One fitting is to carry self-sealing helium couplings in three places: on two holes of a mild steel vessel, and on the end of a 12.7 copper tube.

The vessel is 114.3 in diameter, its holes 19.05. The coupling screws on from the front. From its rear face, our datum, it has a seal bore of 18.5, 3 deep, then M18 x 1 to 9.3. The seal is an O-ring 16 x 1.5. Inside the coupling a valve poppet slides back when opened and must be stopped at 9; its spring, 10.2 outside, needs a seat at 4. The coupling's rear face stands 17.8 from the vessel's outside.

Helium flows at 5.5 g/s; pressure reaches 29.6 bar. A spanner must hold the fitting while couplings are done up. We need 6,000 a year.

Vessel and tube ask for different ends, but one can sit inside the other. The rear has a spigot of 18.95 mm, 3 mm long, for welding into the vessel, and within it a socket 12.8 mm wide and 8 mm deep for brazing the tube. So one part serves all three places. It's mild steel, to suit the weld, turned from 22.2 mm hexagon bar; 8 mm of the hexagon stay for the spanner.

The front follows the coupling. A land of 18.4 mm centres it, and in front of that a groove 2 mm wide, with a 16 mm floor, squeezes the 1.5 mm cord to 1.25 mm. Then comes M18 x 1 to 9 mm, where the flat end stops the poppet. A 10.5 mm pocket takes the spring, down to 4 mm.

The 8 mm bore leaves 4 mm of wall under the groove. Pressure pulls on the thread with 2.96 × 269 = 800 N.

The model, in build123d:

```python
"""Coupling adapter."""

from math import cos, radians, sin, sqrt, tan
from build123d import *

ADAPTER_THREAD = 18
ADAPTER_NOSE = 9
THREAD_ROOT = 3
ADAPTER_L = 20.8
ADAPTER_AF = 22.225
ADAPTER_BORE = 8
O_RING_D = 16
O_RING_Z = 2
O_RING_GROOVE = 2
O_RING_BORE = 18.5
SPRING_POCKET = 10.5
SPRING_SEAT = 4
SLIP = 0.1  # in sockets and laps that are brazed or welded
SPIGOT_HOLE = 19.05
SPIGOT_L = 3
SOCKET = 8
SPIGOT_D = SPIGOT_HOLE - SLIP
GAS_D = 12.7
Z = Vector(0, 0, 1)
LOW = (Align.CENTER, Align.CENTER, Align.MIN)


def up(height):
    return Pos(0, 0, height)


def polar(radius, angles):
    return [(radius * cos(radians(a)), radius * sin(radians(a))) for a in angles]


def rounded_line(points, radii, closed=False):
    """Lines through the points, with an arc of the given radius at each corner."""
    spans = []
    for k, (b, radius) in enumerate(zip(points, radii)):
        if not radius:
            spans.append((b, None, b))
            continue
        u, v = (points[k - 1] - b).normalized(), (points[(k + 1) % len(points)] - b).normalized()
        half = radians(u.get_angle(v)) / 2
        spans.append((b + u * (radius / tan(half)), b + (u + v).normalized() * (radius / sin(half) - radius), b + v * (radius / tan(half))))
    edges = []
    for span, following in zip(spans, spans[1:] + spans[:closed]):
        if span[1] is not None:
            edges.append(Edge.make_three_point_arc(*span))
        edges.append(Edge.make_line(span[2], following[0]))
    return Wire(edges)


def outline(points):
    """A sketch from its corners, (u, v) or (u, v, radius)."""
    return Face(rounded_line([Vector(*p[:2]) for p in points], [p[2] if len(p) > 2 else 0 for p in points], closed=True))


def turned(profile, mode=Mode.ADD):
    """Revolves corners (diameter, z) or (diameter, z, radius) about z."""
    revolve(Plane.XZ * outline([(p[0] / 2, *p[1:]) for p in profile]), Axis.Z, mode=mode)


def hexagon(flats, z0, z1):
    """A hexagon with chamfered corners."""
    tip, edge = flats / sqrt(3), 0.05 * flats
    bar = Solid.extrude(up(z0) * outline(polar(tip, range(0, 360, 60))), Z * (z1 - z0))
    blank = outline([(0, z0), (0.49 * flats, z0), (1.02 * tip, z0 + edge), (1.02 * tip, z1 - edge), (0.49 * flats, z1), (0, z1)])
    add(bar & Solid.revolve(Plane.XZ * blank, 360, Axis.Z))


def rods(d, places, z0, z1, mode=Mode.ADD):
    """A cylinder at each place, from z0 to z1 along the place's own z."""
    with Locations(*places), Locations(up(z0)):
        Cylinder(d / 2, z1 - z0, align=LOW, mode=mode)


def drill(d, places, z0=-5, z1=5):
    rods(d, places, z0, z1, Mode.SUBTRACT)


def adapter_nose(start, tip=ADAPTER_NOSE):
    """A land, the groove for an O-ring, and M18 x 1 to its end."""
    land, root, wall = O_RING_BORE - SLIP, THREAD_ROOT, O_RING_Z - O_RING_GROOVE / 2
    turned([(0, start), (land, start), (land, wall), (O_RING_D, wall), (O_RING_D, root), (ADAPTER_THREAD, root), (ADAPTER_THREAD, tip - 0.7), (ADAPTER_THREAD - 1.4, tip), (0, tip)])


def gas_way(length):
    """From the braze socket to the pocket of the poppet's spring."""
    for d, start, end in ((GAS_D + SLIP, -length, SOCKET - length), (ADAPTER_BORE, -length, SPRING_SEAT), (SPRING_POCKET, SPRING_SEAT, ADAPTER_NOSE)):
        drill(d, [(0, 0)], start, end)


with BuildPart() as adapter:
    hexagon(ADAPTER_AF, -8, 0)
    turned([(0, -ADAPTER_L), (SPIGOT_D, -ADAPTER_L), (SPIGOT_D, SPIGOT_L - ADAPTER_L), (21, SPIGOT_L - ADAPTER_L), (21, -8), (0, -8)])  # its shoulder sits on the vessel
    adapter_nose(0)
    gas_way(ADAPTER_L)

result = adapter.part
```
